The driver's cab of a 1:160 steam locomotive: it must look right, hide the motor's end and stand being picked up. Sizes in mm, x back from the cab's front, y from the middle, z from the rail top.

- Boiler: radius 5.2 about z 16.5, with a firebox 10 wide below; it ends at x 0.9 and carries the cab.
- Floor: top at z 9.1, 18.6 wide, back to x 11.5. Two ribs on it, 0.8 high, have their outer faces at y ±8.3.
- Inside: motor and circuit board to x 6.3, 10.4 wide, up to z 20.8.
- Clear panes, two a side: 3.1 x 3.8, 4.1 apart, centred on x 6.5, z 19.1.
- Tender: its coal reaches up to about z 20 between x 15 and x 20, and swings in curves.
- Envelope: 24 wide, 30 above the rail.
- Lifting the 65 g model by the cab takes a pinch of 1 to 2 N.
- 10,000 a year.

Fine relief and thin walls at this volume point to injection-moulded polystyrene, which also glues well to the boiler and the panes.

The walls are 0.9 mm. The inside is one open room with 0.9 degrees of draft, so a core can leave it, and there is no back wall. The front wall has an arch 0.06 mm larger than the boiler and firebox all round. That gap locates the cab and holds the glue.

The side walls stand 0.1 mm outside the floor's ribs. A pinch closes that gap, and the ribs then back the walls.

The roof is an arc of 14 mm radius, topping out at 25.6 mm. It runs on to x 19 over the tender's front, with its eaves at 21.7 mm, above the coal. Window openings are 3.3 x 4 mm, 0.1 mm clear of the panes all round. Beading, plates and rivets stand at most 0.25 mm proud of the sides.

The model, in FreeCAD:

```python
"""Cab. Here x counts from the first driving axle, so the cab's front is at x = 36.5; y and z are as in the brief."""

import math

import FreeCAD as App
import Part
from FreeCAD import Vector

SIDES = (-1, 1)  # the two sides, which are alike
BOILER_Z = 16.5
BARREL_R = 5.2
FIREBOX_Y = 5
CAB_X, CAB_END, ROOF_END, CAB_Y, FLOOR_Z, WALL = 36.5, 48.7, 55.5, 9.3, 9.1, 0.9
EAVE_Z, ROOF_TOP, ROOF_R, CAB_DRAFT = 21.7, 25.6, 14, 0.9
WINDOW_X, WINDOW_Z, WINDOW_W, WINDOW_H, WINDOW_PITCH = 43, 19.1, 3.3, 4, 4.1


def cross_box(x, z, length, height, y):
    """Box centred on x and z that reaches out to y on both sides."""
    return Part.makeBox(length, 2 * y, height, Vector(x - length / 2, -y, z - height / 2))


def round_corners(box, radius):
    """Fillet the edges that run along y."""
    edges = [e for e in box.Edges if abs(e.tangentAt(e.FirstParameter).y) > 0.99]
    return box.makeFillet(radius, edges)


def front_slot(y, z, length, width):
    """Upright slot-shaped pad on the cab's front."""
    r = width / 2
    a = length / 2 - r
    p1, p2 = Vector(CAB_X, y + r, z - a), Vector(CAB_X, y + r, z + a)
    p3, p4 = Vector(CAB_X, y - r, z + a), Vector(CAB_X, y - r, z - a)
    wire = Part.Wire([
        Part.LineSegment(p1, p2).toShape(),
        Part.Arc(p2, Vector(CAB_X, y, z + a + r), p3).toShape(),
        Part.LineSegment(p3, p4).toShape(),
        Part.Arc(p4, Vector(CAB_X, y, z - a - r), p1).toShape(),
    ])
    return Part.Face(wire).extrude(Vector(-0.2, 0, 0))


def cab_room():
    x0, x1 = CAB_X + WALL, ROOF_END + 5
    y = CAB_Y - WALL
    inset = (ROOF_TOP - FLOOR_Z) * math.tan(math.radians(CAB_DRAFT))
    # the wedge narrows along y, so it is turned to stand upright
    room = Part.makeWedge(
        x0, FLOOR_Z, -y, -y + inset, x0 + inset,
        x1, ROOF_TOP, y, y - inset, x1 - inset,
    ).rotated(Vector(0, 0, 0), Vector(1, 0, 0), 90)
    # pointing forwards, the cylinder has its seam underneath
    vault = Part.makeCylinder(
        ROOF_R - WALL, x1, Vector(x1, 0, ROOF_TOP - ROOF_R), Vector(-1, 0, 0)
    )
    return room.common(vault)


waist = 16.2
walls = Part.Face(Part.makePolygon([
    Vector(CAB_X, y, z)
    for y, z in [
        (CAB_Y, FLOOR_Z), (CAB_Y, waist), (CAB_Y - 0.15, EAVE_Z),
        (-CAB_Y + 0.15, EAVE_Z), (-CAB_Y, waist), (-CAB_Y, FLOOR_Z),
        (CAB_Y, FLOOR_Z),
    ]
])).extrude(Vector(CAB_END - CAB_X, 0, 0))

roof_y = CAB_Y + 0.15
roof_edge = ROOF_TOP - ROOF_R + (ROOF_R**2 - roof_y**2) ** 0.5
roof_x = CAB_X - 0.2
p1 = Vector(roof_x, -roof_y, roof_edge)
p2 = Vector(roof_x, -roof_y, EAVE_Z)
p3 = Vector(roof_x, roof_y, EAVE_Z)
p4 = Vector(roof_x, roof_y, roof_edge)
roof = Part.Face(Part.Wire([
    Part.LineSegment(p1, p2).toShape(),
    Part.LineSegment(p2, p3).toShape(),
    Part.LineSegment(p3, p4).toShape(),
    Part.Arc(p4, Vector(roof_x, 0, ROOF_TOP), p1).toShape(),
])).extrude(Vector(ROOF_END - roof_x, 0, 0))

# roof hooks, beading, window frames, plates and rivets
hooks = [
    Part.makeCone(0.35, 0.35 - math.tan(math.radians(5)), 1, Vector(x, s * 6, 23.6))
    for x in (CAB_X + 2, CAB_END + 0.5)
    for s in SIDES
]

trim_y = CAB_Y + 0.1
waist_bead = cross_box(
    (CAB_X + CAB_END) / 2, waist, CAB_END - CAB_X - 0.6 + 0.15, 0.3, trim_y
)
end_bead = cross_box(
    CAB_END - 0.5, (FLOOR_Z + 1.2 + EAVE_Z - 0.5) / 2,
    0.3, EAVE_Z - FLOOR_Z - 1.7 + 0.15, trim_y,
)
window_frame = round_corners(
    cross_box(WINDOW_X, WINDOW_Z, WINDOW_PITCH + WINDOW_W + 0.6, WINDOW_H + 0.6, trim_y),
    0.4,
)
plates = [
    cross_box(WINDOW_X, 12.8, 4.8, 1.3, trim_y),
    cross_box(WINDOW_X, 15, 3.6, 0.5, trim_y),
]

rivets = []
for z in (FLOOR_Z + 0.5, waist - 0.5):
    for i in range(12):
        x = WINDOW_X - 0.5 + (i - 5.5) * 0.9
        corners = [
            Vector(
                x + 0.15 * math.cos(math.radians(60 * k)),
                -trim_y,
                z + 0.15 * math.sin(math.radians(60 * k)),
            )
            for k in range(6)
        ]
        hexagon = Part.Face(Part.makePolygon(corners + corners[:1]))
        rivets.append(hexagon.extrude(Vector(0, 2 * trim_y, 0)))

front_frames = [
    front_slot(s * 7, 19.5, 4.2, 2.4).cut(front_slot(s * 7, 19.5, 3.6, 1.8))
    for s in SIDES
]

windows = [
    round_corners(
        cross_box(WINDOW_X + s * WINDOW_PITCH / 2, WINDOW_Z, WINDOW_W, WINDOW_H, CAB_Y + 1),
        0.3,
    )
    for s in SIDES
]

# arch over the firebox
arch = Part.makeCylinder(
    BARREL_R + 0.06, 3, Vector(CAB_X + 2, 0, BOILER_Z), Vector(-1, 0, 0)
)
firebox = cross_box(
    CAB_X + 0.5, (FLOOR_Z + BOILER_Z) / 2, 3, BOILER_Z - FLOOR_Z, FIREBOX_Y + 0.06
)

result = walls.multiFuse(
    [roof, waist_bead, end_bead, window_frame] + hooks + plates + rivets + front_frames
).removeSplitter()
for tool in [cab_room()] + windows + [arch, firebox]:
    result = result.cut(tool)
result = result.removeSplitter()
Part.show(result)
```
